Please design the grille in front of the prefilter in an air shower's side wall. It guards the filter from shoes and boxes, and comes off by hand every month for washing. Each booth has two, so we need 600 a year.

Datum is the centre of the opening in the wall panel, which is 1203 wide and 133 high. The filter behind shows 1180 x 110 mm of fleece. Six studs stand on the panel: at 97 mm up, ±205 and ±615 across; and at 45 mm down, ±620 across. Each has a 5 mm neck and a 9 mm head, with 1.8 mm between panel and head.

The panel is flat to 649 mm each side. Below, screw heads begin 89 mm under the datum; above, there is plenty of room.

584 m³/h pass through. Grille and filter together may cost 60 Pa, most of it for the filter. The grille is wiped with 70% alcohol.

To come off without tools, the grille hangs on the studs by six keyholes: lift it 10 mm and pull. Each has an 11 mm entry for the 9 mm head, and above it a slot of 5.6 mm for the neck.

The studs' 1.8 mm gap sets the sheet: 1.52 mm stainless 304 leaves 0.3 mm of play. It weighs about 2.3 kg, an easy lift.

There are 84 slots, 80 mm high and 7 mm wide, upright in one row at a pitch of 14 mm, all in front of the fleece. They open 0.046 m², so 0.162 m³/s passes at 3.5 m/s. That is a dynamic pressure of about 7.4 Pa. Even sharp-edged slots lose at most 2.7 times as much, about 20 Pa, which still leaves most of the 60 to the filter. There are webs of 7 mm between the slots.

The slots stand upright because of shoes. If they lay flat, in columns 90 mm apart, only the 10 mm webs between columns would cross the 133 mm opening, and a toe that presses on two of them with 100 N would bend them at up to 430 MPa, while 304 yields at about 210. Between upright slots, seven webs of 7 mm share the toe's push, at about 180 MPa.

The outline is 1270 x 188 mm. It covers the opening all round, and the keyholes lie over solid panel, so hardly any air enters through them. A flat laser-cut sheet with 5 mm corners is also quick to wipe. Laser-cut edges are sharp, and hands lift and wipe the grille, so the outline, slots and keyholes are broken by 0.3 mm on both faces.

The model, in CadQuery:

```python
"""Return grille. Hangs by keyholes in front of the prefilter, and lifts off without a tool. The wall is x = 0."""

import cadquery as cq

STOUT = 1.52
CUT_OUT_R = 5
EDGE_BREAK = 0.3  # on all cut edges, since a hand lifts and wipes the grille
GRILLE_Z, SLOT_L, SLOT_W, SLOT_PITCH, SLOT_COUNT = 155, 80, 7, 14, 84  # upright, so that many webs share a toe's push
GRILLE_L, GRILLE_FOOT, GRILLE_HEAD = 1270, 76, 264
GRILLE_STUD_D, GRILLE_STUD_HEAD, GRILLE_PLAY, GRILLE_LIFT = 5, 9, 0.3, 10
GRILLE_STUDS = [(k * y, z) for y, z in ((205, 252), (615, 252), (620, 110)) for k in (-1, 1)]


def shifted(spots, u, v):
    return [(a + u, b + v) for a, b in spots]


slot = GRILLE_STUD_D + 2 * GRILLE_PLAY
keyholes = shifted(GRILLE_STUDS, 0, -GRILLE_Z - GRILLE_LIFT)

grille = (
    cq.Workplane("YZ")
    .center(0, (GRILLE_FOOT + GRILLE_HEAD) / 2 - GRILLE_Z)
    .rect(GRILLE_L, GRILLE_HEAD - GRILLE_FOOT)
    .extrude(-STOUT)
    .edges("|X")
    .fillet(CUT_OUT_R)
)
slots = cq.Workplane("YZ").rarray(SLOT_PITCH, 1, SLOT_COUNT, 1).slot2D(SLOT_L, SLOT_W, 90).extrude(-STOUT)
heads = cq.Workplane("YZ").pushPoints(keyholes).circle(GRILLE_STUD_HEAD / 2 + 1).extrude(-STOUT)
necks = (
    cq.Workplane("YZ")
    .pushPoints(shifted(keyholes, 0, GRILLE_LIFT / 2 - GRILLE_PLAY))
    .slot2D(GRILLE_LIFT + slot, slot, 90)
    .extrude(-STOUT)
)

result = grille.cut(slots).cut(heads).cut(necks).faces("|X").edges().chamfer(EDGE_BREAK)
```
